A robot's foot is closed from below by a thin lid, and dust and splashed water must stay out of the electronics above it (IP54). Design the seal between lid and foot. Datum: the lid's centre.

- Lid: flat aluminium sheet, 121 mm in diameter, 1.5 mm thick.
- Foot: a flat machined recess, 122 mm in diameter and 4.5 mm deep, round an opening of 102 mm.
- Screws: four M3 button heads on a 111 mm circle, the first at 22.5°, tightened to 0.3 N m. Their heads are 1.65 mm high and must stay inside the recess.
- The lid comes off for service, and the seal should be used again.
- 400 a year.

Lid and screw heads take 3.15 mm of the 4.5 mm recess, so the squeezed seal may be 1.35 mm thick at most. A 1.5 mm sheet of foam squeezed to 1 mm fits and keeps the heads 0.35 mm inside.

Four M3 at 0.3 N m press with about 0.5 kN each (0.3 / (0.2 × 0.003)). Over some 3300 mm² of contact that is 0.6 MPa. A ring of solid silicone, 1 mm thick, would hardly give under that. Its contact is 9.5 mm wide and 1 mm thick, a shape factor of 9.5 / (2 × 1) = 4.75. Where the faces grip so long a strip, silicone with a modulus of some 2 MPa is as stiff as 4/3 × 2 × (1 + 4.75²) = 63 MPa, and gives by 1% or 0.01 mm. A sheet lid is less flat than that, and it bows between screws 78 mm apart, so a solid ring wouldn't seal to IP54.

So the ring is soft closed-cell silicone foam 1.5 mm thick, with a steel shim washer 3 x 6 x 1 round each screw. The washers stop the lid at 1 mm, so the foam is squeezed by a third, and follows a lid that bows by less than 0.5 mm. At some 0.05 MPa the foam takes only 160 N of the screws' 2 kN, and bows the lid far less. Silicone also recovers well when the lid is taken off and put back.

The ring is 121 mm outside and 101 mm inside, so it covers the whole land under the lid. The 6 mm holes for the washers lie in the middle of its 10 mm width, with 2 mm of foam on either side. It is flat, so a laser cuts it from sheet without a tool.

Test with splashed water that the ring also seals midway between the screws.

The model, in FreeCAD, shows the foam unsqueezed and without its washers:

```python
"""Base gasket."""

import math

import FreeCAD as App
import Part
from FreeCAD import Vector

GASKET_T = 1.5  # soft silicone foam; the washers stop the lid at 1
PLATE_D = 121
PLATE_PCD = 111
WASHER_D = 6  # a steel shim washer 3 x 6 x 1 lies round each screw
d = PLATE_D
hole = 2 * PLATE_PCD - PLATE_D
pcd = PLATE_PCD
start = 22.5
thickness = GASKET_T

disc = Part.makeCylinder(d / 2, thickness)
cuts = [Part.makeCylinder(hole / 2, thickness)]
for i in range(4):
    a = math.radians(start + i * 90)
    pos = Vector(pcd / 2 * math.cos(a), pcd / 2 * math.sin(a), 0)
    cuts.append(Part.makeCylinder(WASHER_D / 2, thickness, pos))
disc = disc.cut(cuts)

result = disc
Part.show(result)
```
